Needed 1,500 times a year, outdoors: a sprung bar that holds a disconnector's shaft at either end of its travel, and locks it there while the breaker is closed. Distances in mm from the tip of its nose, at rest:

- A V notch in the shaft's 8 mm thick sector meets the nose. Its flank stands 50° off the bar's axis. To leave, the sector pushes the bar back by 6.
- Plain bush, bore 16, from 7.7 to 32.7.
- Guide plate with an 11 mm hole, from 157 to 169.7.
- Spring, 16 outside and 11 inside, 60 long, seated on the guide: 260 to 310 N.
- A slide tapped M10, 22 deep, begins at 183.5, with a lock nut before it. Its distance from the nose must be adjustable.
- Locked, a pull of 200 N m on the shaft loads the nose with 5.8 kN along the bar and 4.9 kN across.

The bar is turned from quenched and tempered 42CrMo4, because the sector's crest rubs over its nose at every switching.

The front 97 mm are 15.8 mm across and run in the bush with 0.2 mm play. There a shoulder seats the spring, which leaves exactly its 60 mm up to the guide. The rest is a 10 mm stem that passes through spring and guide.

The last 28 mm are threaded M10. The thread starts at 171.5 mm, just behind the guide, so it never scrapes in the hole. It enters the slide by 16 mm. Locked, 5.8 kN gives about 100 MPa in the thread.

The nose is milled to a wedge with flanks at 50°, matching the notch, and a tip radius of 3 mm. A wedge fits only upright, so the bar is adjusted by half turns, 0.75 mm each. A 5 mm cross hole at 80 mm takes a pin to turn it.

CAD program (build123d, mm):

```python
"""Interlock bar. The sector has to push it back to leave either end, and can't while the breaker is closed"""

from math import cos, radians, sin
from build123d import *

MAIN = (-63, 473)
SHAFT = (-338, 479)
SECTOR_R = 37
LOCK_BAR_D = 15.8
LOCK_STEM_D = 10
LOCK_ENGAGED = 16
TOMMY_HOLE = (5, 80)
WEDGE_ANGLE, WEDGE_R, LOCK_STROKE = 50, 3, 6  # the nose's flanks stand so many degrees off its axis
LOCK_GUIDE_X = -150
LOCK_LOBE_R = 32
LOCK_GAP = 0.5
SLIDE_HEAD = (28, 20)


def polar(r, angle, about=(0, 0)):
    return about[0] + r * cos(radians(angle)), about[1] + r * sin(radians(angle))


SLIDE_FACE = MAIN[0] - LOCK_LOBE_R - LOCK_GAP
LOCK_BAR = (SHAFT[0] + SECTOR_R - LOCK_STROKE, SLIDE_FACE - SLIDE_HEAD[0] + LOCK_ENGAGED)  # x of its two ends
WEDGE_APEX = WEDGE_R - WEDGE_R / sin(radians(WEDGE_ANGLE))  # where the flanks would meet, from the nose's tip
LOCK_SPRING = dict(wire=2.5, outer=16, active_coils=16, free_length=90, fitted_length=60)  # 260 N, which holds the sector with 9 N m before any friction


def outline(points, plane=Plane.XY):
    """A closed outline through (u, v) or (u, v, corner radius)."""
    with BuildSketch(plane) as sketch:
        with BuildLine():
            Polyline(*[p[:2] for p in points], close=True)
        make_face()
        for u, v, radius in (p for p in points if len(p) == 3):
            fillet(sketch.vertices().sort_by_distance((u, v, 0))[0], radius)
    return sketch.sketch


def steps(z, *lengths):
    """The half section of a shaft that starts at z, from (diameter, z at which it ends), with both ends chamfered."""
    points, edge = [(0, z)], 0.5
    for d, end, *radius in lengths:
        points += [(d / 2, z, *radius), (d / 2, end, *radius)]
        z = end
    (r0, z0), (r1, z1) = points[1], points[-1]
    return outline([points[0], (r0 - edge, z0), (r0, z0 + edge), *points[2:-1], (r1, z1 - edge), (r1 - edge, z1), (0, z1)], Plane.XZ)


def lock_bar_blank():
    """As turned, from the nose's tip; the spring bears on its shoulder."""
    with BuildPart() as bar:
        revolve(steps(0, (LOCK_BAR_D, LOCK_GUIDE_X - LOCK_SPRING["fitted_length"] - LOCK_BAR[0]), (LOCK_STEM_D, LOCK_BAR[1] - LOCK_BAR[0])), Axis.Z)  # M10
    return bar.part


def wedge():
    """The nose's outline, along the bar and across it."""
    low, high = (polar(LOCK_BAR_D, s * WEDGE_ANGLE, (WEDGE_APEX, 0)) for s in (-1, 1))
    return outline([(WEDGE_APEX, 0, WEDGE_R), low, high])


with BuildPart() as bar:
    add(lock_bar_blank())
    with BuildSketch(Plane.ZY):
        Rectangle(LOCK_BAR_D, 2 * LOCK_BAR_D)
        add(wedge(), mode=Mode.SUBTRACT)
        with Locations((TOMMY_HOLE[1], 0)):
            Circle(TOMMY_HOLE[0] / 2)
    extrude(amount=LOCK_BAR_D, both=True, mode=Mode.SUBTRACT)

result = bar.part
```
